Please design the joint at the foot of a drone's landing leg. It connects two laminate tubes that cross at a right angle: a level skid of 16 mm diameter, and a leg tube of 25 mm diameter that rises from its middle and leans 13° sideways. The leg tube ends 14 mm from the skid's axis.

The skid's axis is 13 mm above flat ground, and the joint must not touch down before the skid's end caps do. Both tubes have to come out for repair, and neither may be drilled here.

Loads: 190 N upwards with 95 N fore and aft in a heavy landing, or 93 N on the skid's end, 223 mm from the joint. That last case puts a moment of 21 N m on the joint, in the upright plane through the skid. Grass, grit and wet are normal. Ten a year.

Undrilled tubes that come out again call for a clamp. I mill one piece of 6061 aluminium with an eye for the skid and a cup for the leg tube, and cut a single 1 mm slit through both. Two M3 screws, 19.2 mm either side of the leg's axis, then pinch both tubes at once.

One slit only works if the eye grips first, since it is nearer the hinge and closes less. So its bore is 16.02 mm, almost without play, while the cup has 25.2 mm. When the cup's rim, 43 mm from the hinge, has closed by its 0.2 mm, the eye, 9 mm from the hinge, has closed by only 0.04 mm. A skid under 15.98 mm would therefore stay loose, and laminate tubes can be 0.1 mm off. Before it is fitted, the middle of every skid, spares too, must be brought to between 15.98 and 16.02 mm: a thin one with a coat of epoxy, sanded to size, a thick one with fine abrasive paper, from one end to just past the middle, since that half has to slide through the eye. The foot of the leg tube must be sanded too where it is over 25 mm: at 25.1 mm it would stop the rim after 0.1 mm, and the eye would close by only 0.02 mm.

The cup holds the leg tube over 20 mm of length with a 2.4 mm wall, 1.8 mm at the one groove round it. The eye is 16 mm long with 2.5 mm of wall. Its outside is 21 mm across, so it stays 2.5 mm off the ground. Between the bores 6 mm of metal remain on either side of the slit. Lugs 10 mm thick carry the screws, threaded on one side.

The part in OpenSCAD (millimetres):

```openscad
// Tee. One slit runs from the cup to the eye, so that two screws pinch both strut (the leg tube) and skid.
//
// The origin is on the skid's axis; y runs along the skid, and z up the leg tube, 13 degrees from upright.

$fn = 96;
eps = 0.01;

M3_CLEAR = 3.4;
SLIT = 1;
LEAD_IN = 0.4;
TUBE_D = 25;
SPOT_R = 3.2;
SKID_D = 16;
TEE_D = 30;
TEE_FROM = 10;
TEE_SEAT = 14;
TEE_TOP = 34;
EYE_D = 21;
EYE_W = 16;
CUP_PLAY = 0.2;
EYE_PLAY = 0.02;  // the eye closes on the skid before the cup closes on the strut
TEE_LUG = 23;
TEE_LUG_W = 10;
TEE_LUG_TOP = 22;
TEE_SCREW_Y = 19.2;
TEE_SCREW_S = 16;
groove_s = 27;
groove_w = 2;
groove_deep = 0.6;

module lug_plan() {
    // centre of the fillet between lug and cup
    x = TEE_LUG_W / 2 + SPOT_R;
    y = sqrt(pow(TEE_D / 2 + SPOT_R, 2) - x * x);

    square([TEE_LUG_W, 2 * TEE_LUG], center = true);
    for (i = [0, 1], j = [0, 1])
        mirror([i, 0]) mirror([0, j])
            difference() {
                polygon([[0, 0], [x, y], [0, y]]);
                translate([x, y]) circle(SPOT_R);
            }
}

module body() {
    translate([0, 0, TEE_FROM]) {
        cylinder(h = TEE_TOP - TEE_FROM, d = TEE_D);
        linear_extrude(TEE_LUG_TOP - TEE_FROM) lug_plan();
    }
    rotate([90, 0, 0])
        linear_extrude(EYE_W, center = true) {
            circle(d = EYE_D);
            translate([-EYE_D / 2, 0]) square([EYE_D, TEE_FROM + eps]);
        }
}

module groove() {
    translate([0, 0, groove_s])
        linear_extrude(groove_w)
            difference() {
                circle(TEE_D);
                circle(TEE_D / 2 - groove_deep);
            }
}

module cup_bore() {
    r = (TUBE_D + CUP_PLAY) / 2;
    translate([0, 0, TEE_SEAT])
        cylinder(h = TEE_TOP - TEE_SEAT + eps, r = r);
    translate([0, 0, TEE_TOP - LEAD_IN])
        cylinder(h = LEAD_IN + eps, r1 = r, r2 = r + LEAD_IN + eps);
}

difference() {
    body();
    groove();
    cup_bore();
    rotate([90, 0, 0])
        cylinder(h = 2 * TEE_LUG, d = SKID_D + EYE_PLAY, center = true);
    translate([-SLIT / 2, -1.5 * TEE_LUG, 0])
        cube([SLIT, 3 * TEE_LUG, TEE_TOP + eps]);
    for (s = [-1, 1])
        translate([0, s * TEE_SCREW_Y, TEE_SCREW_S]) {
            rotate([0, 90, 0]) cylinder(h = TEE_D, d = M3_CLEAR);
            rotate([0, -90, 0]) cylinder(h = TEE_D, r = 1.5);
        }
}
```
